Design the lever that holds a breaker's spring-loaded cradle until a light trip bar lets go. It turns on a 4 mm pin, the datum; (toward supply end, toward front) in mm.

- Cradle tip: 2.5 thick, flat front face at height 5.5, ending at 5.0. It pushes frontward with 35 N, briefly 90 N. Once released it must push the latch aside and swing past.
- Trip catch: hardened, 2 thick, on a bar whose axis is at (−21.5, −7.5). It holds the latch at (−11.0, −15.1) with a step 0.7 deep. It should carry only about 10 N at the steady load, and the latch must not turn the bar by itself.
- Return spring: 4.2 bore, seated at (−6, 6.5), pushing with 2 N from the direction of (−18, −0.5).
- A fixed 4 mm pin at (−3.5, 12.5) can serve as stop.

The faces are greased and must still slide after 10,000 operations. We build 100,000 a year.

The latch is a force reducer. Its hook overlaps the cradle's tip by 1.2 mm, so the load acts 5.6 mm from the pivot. The tail is held at 18.7 mm. The catch therefore carries 35 × 5.6/18.7 = 10.5 N.

The tail's holding face lies on a radius from the pivot. Its pull at the catch then points straight away from the trip bar's axis and doesn't turn the bar. The tail ends at 19.4 mm radius, which gives the 0.7 mm bite.

A crest above the hook meets the fixed pin after 16° of swing. By then the hook has drawn back 1.8 mm, more than its overlap, and the cradle can pass. A small tang stands in the return spring and keeps it in place.

The shape is flat, so it is blanked from 2.5 mm 16MnCr5, as thick as the cradle. It is case-hardened for the two sliding faces, then tumbled and blackened. The pivot hole is 4.1 mm.

CAD program (build123d, mm):

```python
"""Latch. The cradle's tip lifts its hook, close to the pivot; the trip catch holds its long tail, and a frame pin stops its crest."""

from math import acos, asin, atan2, cos, degrees, dist, radians, sin, sqrt
from build123d import *

CUT = Mode.SUBTRACT
SEAM = 43
FRAME_PINS = CRADLE, LATCH, CRADLE_STOP, LATCH_STOP = (41.5, 56), (-7, 50.5), (35.8, 48.3), (-10.5, 63)
LATCH_SWING = 16
LEVER_T = 2.5
PIN_D = 4
RUN = 0.1
RIM_R = 43.5
LATCH_LAP = 1.2
BAR = (-28.5, SEAM)
CATCH_L = 13
BITE = 0.7
LATCH_ENDS = ((-25, 50), (-13, 57))


def turned(point, angle, shift=(0, 0)):
    c, s = cos(radians(angle)), sin(radians(angle))
    return shift[0] + point[0] * c - point[1] * s, shift[1] + point[0] * s + point[1] * c


def rel(point, origin):
    return point[0] - origin[0], point[1] - origin[1]


def heading(a, b):
    return degrees(atan2(b[1] - a[1], b[0] - a[0]))


def apex(a, from_a, b, from_b):
    """The corner of a triangle that lies to the left of its side a-b."""
    d = dist(a, b)
    return turned((from_a, 0), heading(a, b) + degrees(acos((from_a ** 2 + d * d - from_b ** 2) / (2 * from_a * d))), a)


LEDGE = apex(LATCH, sqrt(dist(LATCH, BAR) ** 2 - CATCH_L ** 2), BAR, CATCH_L)  # here the latch pulls straight away from the trip bar's axis


def outline(*corners, mirrored=False, mode=Mode.ADD):
    """A polygon of (u, v) or (u, v, radius) corners; mirrored adds its other half."""
    if mirrored:
        corners += tuple((-u, *rest) for u, *rest in reversed(corners) if u)
    face = Face(Wire.make_polygon([c[:2] for c in corners]))
    for u, v, *r in corners:
        if r:
            face = face.fillet_2d(r[0], [face.vertices().sort_by_distance((u, v))[0]])
    add(face if face.normal_at().Z > 0 else -face, mode=mode)


def holes(d, *places):
    with Locations(*places):
        Circle(d / 2, mode=CUT)


def tang(seat, way):
    """Corners of a tang that stands in a coil spring."""
    return [(*turned((u, v), way, seat), r) for u, v, r in ((0, -1.4, 0.3), (2.5, -1.4, 1.25), (2.5, 1.4, 1.25), (0, 1.4, 0.3))]


y, z = rel((CRADLE[0] - RIM_R + LATCH_LAP, CRADLE[1]), LATCH)
seat, push, way = rel(LATCH_ENDS[1], LATCH), heading(*LATCH_ENDS[::-1]), heading(LATCH, LEDGE)
lean = heading(LATCH, LATCH_STOP) - degrees(asin(PIN_D / 2 / dist(LATCH, LATCH_STOP))) - LATCH_SWING
crest = [(*turned(p, lean), 1.3) for p in ((14.5, -2.9), (14.5, 0), (9.8, 0))]
with BuildPart() as part:
    with BuildSketch(Plane.YZ):
        outline((4.6, -3.4, 4.5), (4.6, z, 0.3), (y, z), *crest, (*turned((0, -3.8), push, seat), 0.6), *tang(seat, push), (*turned((0, 3), push, seat), 0.6), (-5.2, -2, 4),
                turned((22, 0), way - 17), turned((22, 0), way), (*turned((14, 0), way), 3))
        Circle(dist(LATCH, LEDGE) + BITE, mode=Mode.INTERSECT)
        holes(PIN_D + RUN, (0, 0))
    extrude(amount=LEVER_T / 2, both=True)

result = part.part
```
